The rubber wiper at each end of a rail carriage needs a stiff core that can be screwed down. The core lies flat on the end cap, which is 33.2 wide and 19.5 high. Dimensions are from the rail's middle and the cap's lower edge.

Two M2 screws with 4 mm heads pass at ±11.75, height 7.4, tightened to 0.15 Nm. An M4 plug or nipple passes at height 15.75. Two pips on the cap, 1.44 thick at the root and 0.5 high, stand at ±13, height 16, and must centre the core. The rail's head is 15 wide between heights 6.3 and 8.5. Above, it narrows at 45 degrees to 10.6 at its top, at 10.7; below, flanks slope at 45 degrees to a 10.2 waist, which runs from height 3.9 down to 2.7. Below it the rail widens again at 45 degrees, to 15 at height 0.3. Rubber is bonded over the core's outer face and round its edges, and the core must never touch the rail. Oil, dust and chips outside. 400,000 a year.

Rubber alone would creep under the screws, about 0.15 Nm / (0.2 × 2 mm) = 375 N each, so their heads need metal to bear on. I blank the core from 0.6 mm DC01 steel and phosphate it for the bond.

Its edge stays 0.8 mm inside the cap's outline and 1.1 mm away from the rail, which leaves room for rubber all round. Corners are rounded to 0.3 mm.

Two 1.5 mm holes fit the pips closely and centre the wiper. The holes for screws and plug are 0.4 mm larger than their threads, so they don't fight the pips. At 0.6 mm the plate is thicker than the pips are high, so these don't stand out. The narrowest web, above the plug's hole, is 0.75 mm, still more than the thickness and so safe to pierce.

CAD program (CadQuery, mm):

```python
"""Seal plate. The end seal's steel core"""

from math import sqrt
import cadquery as cq

RAIL_W, RAIL_TOP, RAIL_FOOT = 15, 10.7, -4.3
WAIST_W, WAIST_LOW = 10.2, 2.7
MID = 7.4  # middle of the rail's head, of the ball rows and of the end screws
FLANK = 8.6  # the head's 45 degree flanks meet this far from the middle
HEIGHT = 23.7
SCREW_X = 11.75
SCREW_D = 2
CAP_W = 33.2
CAP_H = 19.5
CAP_TOP_CHAMFER, CAP_LOW_CHAMFER = 1.2, 0.7
PORT_Z = HEIGHT - 7.95
PORT_D = 4
PIP_X = 13
PIP_Z = 16
PIP_D = 1.5
PLATE_T, PLATE_RIM, PLATE_GAP, PLATE_R, PLATE_PLAY = 0.6, 0.8, 1.1, 0.3, 0.4
SIDES = (1, -1)
SCREWS = [(side * SCREW_X, MID) for side in SIDES]
PIPS = [(side * PIP_X, PIP_Z) for side in SIDES]


def mirrored(half):
    """A whole outline from its right half, which rises."""
    return [*half, *[(-x, y) for x, y in reversed(half)]]


def rail_outline(gap):
    """The rail's section without its grooves, grown by gap."""
    side, top, slant = RAIL_W / 2 + gap, RAIL_TOP + gap, gap * sqrt(2)
    flank, waist = FLANK + slant, WAIST_W / 2 + slant
    return mirrored([(side, RAIL_FOOT), (side, WAIST_LOW + waist - side), (waist, WAIST_LOW), (waist, MID - flank + waist),
                     (side, MID - flank + side), (side, MID + flank - side), (flank + MID - top, top)])


def end_outline():
    """The outline that cap and end seal share."""
    x, low, top = CAP_W / 2, CAP_LOW_CHAMFER, CAP_TOP_CHAMFER
    return mirrored([(x - low, 0), (x, low), (x, CAP_H - top), (x - top, CAP_H)])


def plate_blank():
    """The seal plate without its holes."""
    rail = cq.Workplane("XY").polyline(rail_outline(PLATE_GAP)).close().extrude(PLATE_T)
    return (
        cq.Workplane("XY")
        .polyline(end_outline())
        .close()
        .offset2D(-PLATE_RIM, "intersection")
        .extrude(PLATE_T)
        .cut(rail)
        .edges("|Z")
        .fillet(PLATE_R)
    )


plate = (
    plate_blank()
    .faces(">Z")
    .workplane(origin=(0, 0, 0))
    .pushPoints(SCREWS)
    .hole(SCREW_D + PLATE_PLAY)
    .pushPoints([(0, PORT_Z)])
    .hole(PORT_D + PLATE_PLAY)
    .pushPoints(PIPS)
    .hole(PIP_D)
)

result = plate
```
